A moulded plastic backpack shell has to come off its flat aluminium back plate for service, again and again, with no screw showing outside. Six of these small parts, fixed inside the shell's rim, make that possible.

- Shell wall: 2.5 mm PC-ABS. It leans inward by 1 degree as it leaves the plate. No hole or sink mark may show on it.
- Back plate: 4 mm thick, with a countersunk hole for an M3 screw, 7.4 mm from the wall's inner face. The screw comes through the plate and stands 4 mm out of it.
- This part's end rests on the plate.
- Load: somebody hauls on the shell with 250 N, in the worst case all on one of them.
- Room: 25 mm along the wall from the plate, 15 mm inward from the wall.
- Indoors. 600 a year.

Lugs moulded into the shell would leave sink marks and need slides in the mould. A separate lug, bonded to the wall, avoids both. It is sintered in PA12 powder, which needs no tool for a part this small.

The bonded face is 20 mm wide and runs 22 mm along the wall, at the wall's own lean of 1 degree, so the glue film is even. That is 440 mm²; at 250 N its shear is 0.6 MPa. The screw pulls 7.4 mm off that face, which adds a moment of 1.86 N m. If the film takes all of it, its far end is pulled off the wall at 1860 / (20 × 22² / 6) = 1.15 MPa, twice the shear. So the glue has to be a toughened structural one for PA12 and PC-ABS, on faces abraded and wiped clean.

The end on the plate is 12.4 mm deep, from the wall to 5 mm past the screw. A 4 mm hole, 8 deep, takes a heat-set M3 insert, because threads cut in nylon would wear with repeated service. At least 3 mm of nylon surrounds it. If the lug pries on its edge, 5 mm past the screw, the insert is pulled with up to 250 × 12.4 / 5 = 620 N; one has to be pulled that hard in a sample lug before a batch is made.

Beyond 9 mm from the plate the lug slopes back to about 2 mm at the wall, which saves powder and lets the bond's far end flex rather than peel.

The part in build123d (millimetres):

```python
"""Shell lug. Bonded inside the backpack's wall, which lies on its +X side. The plate's face is Z = 0, the lug runs from it toward -Z, and the screw lies on the Z axis"""

import math
from build123d import *

DRAFT = 1
FRAME_FRONT = -131
FRAME_BACK = -135
PACK_WALL = 2.5
LUG_INSET = 10


def disc(d, at=(0, 0)):
    return Face(Wire.make_circle(d / 2)).moved(Pos(*at))


def pad(faces, z0, z1, on=Plane.XY, mode=Mode.ADD):
    """Extrudes sketch faces between two levels of a plane."""
    faces = faces if isinstance(faces, list) else [faces]
    return extrude([f.moved(on.location * Pos(0, 0, z0)) for f in faces], amount=z1 - z0, dir=on.z_dir, mode=mode)


def pocket(faces, z0, z1, on=Plane.XY):
    pad(faces, z0, z1, on, Mode.SUBTRACT)


def holes(points, d, z0, z1, on=Plane.XY):
    pocket([disc(d, p) for p in points], z0, z1, on)


ALONG_Y = Plane((0, 0, 0), x_dir=(0, 0, 1), z_dir=(0, 1, 0))  # sketch (z, x), level y

wall = LUG_INSET - PACK_WALL - (FRAME_FRONT - FRAME_BACK) * math.tan(math.radians(DRAFT))
with BuildPart() as lug:
    pad(Face(Wire.make_polygon([(0, -5), (0, wall), (-22, wall - 22 * math.tan(math.radians(DRAFT))), (-22, wall - 2.5), (-9, -5)])), -10, 10, ALONG_Y)
    holes([(0, 0)], 4, -8, 0)  # heat-set insert

result = lug.part
```
